A servo motor's shaft carries the rotor core, drives a belt pulley and turns the encoder. Datum: mounting face; z rearward.
- Pulley: 22 h6 from z -55, key 8 x 7 x 40 centred at z -32. Loads: 490 N across at z -27.5, 196 N along either way, 28.5 N m peak, 3000 rpm.
- Lip seal for a 25 mm shaft, z -5.5 to 1.5, pushed on from the front.
- Front bearing, bore 30, z 6 to 22, fixed both ways, with a DIN 471 circlip ahead.
- Core and end plates, bore 34, shrunk on from the rear, z 35 to 130; key 8 x 7 x 80 centred at z 82.5.
- Rear bearing, bore 20, z 135 to 149; behind it a 20 mm hole, z 151 to 157.
- Encoder hub, bore 8, z 159 to 189; set screw at z 186, in line with the core's key.
- 12,000 a year.

Everything slides on from one end or the other, so the diameters fall both ways from a single 38 mm collar. The collar stops the front bearing on one side and the core on the other.

C45 bar is turned and milled, and the seats are ground. The seal's land should be induction-hardened against wear, and a 4 mm ramp from 22 to 25 mm leads the lip onto it. Relief grooves at the locating shoulders let the wheel run out, and a 60° centre in each end carries the shaft for grinding.

The weakest place under torque is the front keyway, 4 mm deep. The 18 mm round that fits beside it sees 25 MPa at 28.5 N m. Bending is highest where that keyway ends, at z -12: 490 N x 15.5 mm on the same round is 13 MPa.

The core's seat is 34.05 mm for the shrink fit. Behind the rear bearing the shaft drops to 16 mm to clear the hole, then to an 8 mm stub. A flat 0.5 mm deep takes the set screw and fixes the encoder's angle.

CAD program (CadQuery, mm):

```python
"""Shaft."""

import math
import cadquery as cq

LEAD_IN = 0.5
STACK_AT = 39
STACK_L = 87
STACK_END = STACK_AT + STACK_L
CORE_BORE = 34
CORE_PRESS = 0.05
CORE_KEY_L = 80
BALANCE_T = 4
SHAFT_D, SHAFT_OUT = 22, 55  # h6
KEY_W, KEY_H, KEY_L, KEYWAY_DEPTH, KEY_AT = 8, 7, 40, 4, -32  # DIN 6885 A
KEYWAY_W = KEY_W - 0.03  # P9
SEAL_D = 25
LAND_AT, RAMP_L, JOURNAL_AT, COLLAR_D, NECK_D = -6, 4, 2.2, 38, 26  # a ramp leads the seal's lip onto its land
FRONT_BEARING = (30, 62, 16)
FRONT_BEARING_AT = 6
REAR_BEARING, REAR_BEARING_AT = (20, 47, 14), 135  # 6204
FRONT_BEARING_END = FRONT_BEARING_AT + FRONT_BEARING[2]
CLIP_30 = dict(t=1.5, lug=5, back=3.5, hole=2, wide=4, groove=28.6, gap=4.2)  # DIN 471
CLIP_PLAY = 0.1
RING_PRESS = 0.01
RELIEF_W, RELIEF_DEPTH = 1.6, 0.25  # at the ground shoulders
CENTRE_D = 5  # 60 degree centre in each end, for grinding
CENTRE_DEPTH = CENTRE_D / 2 / math.tan(math.radians(30))
TAIL_D, STUB_D, STUB_PLAY, STUB_AT, STUB_END = 16, 8, 0.01, 157, 189  # g6; carries the encoder
FLAT_AT, FLAT_DEPTH = 182, 0.5  # in line with the core's key, so that it clocks the encoder to the poles


def revolved(points):
    """A closed outline of (radius, z), revolved about z."""
    return cq.Workplane("XZ").polyline(points).close().revolve(360, (0, 0, 0), (0, 1, 0))


CORE_FROM, CORE_TO = STACK_AT - BALANCE_T, STACK_END + BALANCE_T + 1
CORE_SEAT_D = CORE_BORE + CORE_PRESS
CLIP_AT = FRONT_BEARING_AT - CLIP_30["t"] - CLIP_PLAY
TAIL_AT = REAR_BEARING_AT + REAR_BEARING[2] + 1
SHAFT_GROOVES = [
    (CLIP_30["groove"], CLIP_AT),
    (FRONT_BEARING[0] - 2 * RELIEF_DEPTH, FRONT_BEARING_END - RELIEF_W),
    (CORE_BORE - 2 * RELIEF_DEPTH, CORE_FROM),
    (REAR_BEARING[0] - 2 * RELIEF_DEPTH, REAR_BEARING_AT),
    (STUB_D - 2 * RELIEF_DEPTH, STUB_AT),
]
KEYWAYS = [(SHAFT_D, KEY_AT, KEY_L), (CORE_BORE, STACK_AT + STACK_L / 2, CORE_KEY_L)]

# radii of the seats
end, land, core = SHAFT_D / 2, SEAL_D / 2, CORE_SEAT_D / 2
front, rear = (FRONT_BEARING[0] + RING_PRESS) / 2, (REAR_BEARING[0] + RING_PRESS) / 2
stub = (STUB_D - STUB_PLAY) / 2

shaft = revolved([
    (0, -SHAFT_OUT),
    (end - 1, -SHAFT_OUT), (end, 1 - SHAFT_OUT), (end, LAND_AT - RAMP_L),
    (land, LAND_AT), (land, JOURNAL_AT),
    (front - LEAD_IN, JOURNAL_AT), (front, JOURNAL_AT + LEAD_IN), (front, FRONT_BEARING_END),
    (COLLAR_D / 2, FRONT_BEARING_END), (COLLAR_D / 2, CORE_FROM),
    (core, CORE_FROM), (core, CORE_TO - 1), (core - LEAD_IN, CORE_TO),
    (NECK_D / 2, CORE_TO), (NECK_D / 2, REAR_BEARING_AT),
    (rear, REAR_BEARING_AT), (rear, TAIL_AT - LEAD_IN), (rear - LEAD_IN, TAIL_AT),
    (TAIL_D / 2, TAIL_AT), (TAIL_D / 2, STUB_AT),
    (stub, STUB_AT), (stub, STUB_END - LEAD_IN), (stub - LEAD_IN, STUB_END),
    (0, STUB_END),
])

for d, at in SHAFT_GROOVES:
    shaft = shaft.cut(
        cq.Workplane("XY", origin=(0, 0, at)).circle(COLLAR_D).circle(d / 2).extrude(RELIEF_W)
    )

for d, at, length in KEYWAYS:
    shaft = shaft.cut(
        cq.Workplane("XZ", origin=(0, d / 2 - KEYWAY_DEPTH, at))
        .slot2D(length, KEYWAY_W, 90)
        .extrude(-KEY_H)
    )

shaft = shaft.cut(
    cq.Workplane("XY", origin=(0, STUB_D / 2 - FLAT_DEPTH, FLAT_AT))
    .box(STUB_D, STUB_D, STUB_END - FLAT_AT, centered=(True, False, False))
)

for at, depth in ((-SHAFT_OUT, CENTRE_DEPTH), (STUB_END, -CENTRE_DEPTH)):
    shaft = shaft.cut(revolved([(0, at), (CENTRE_D / 2, at), (0, at + depth)]))

result = shaft
```
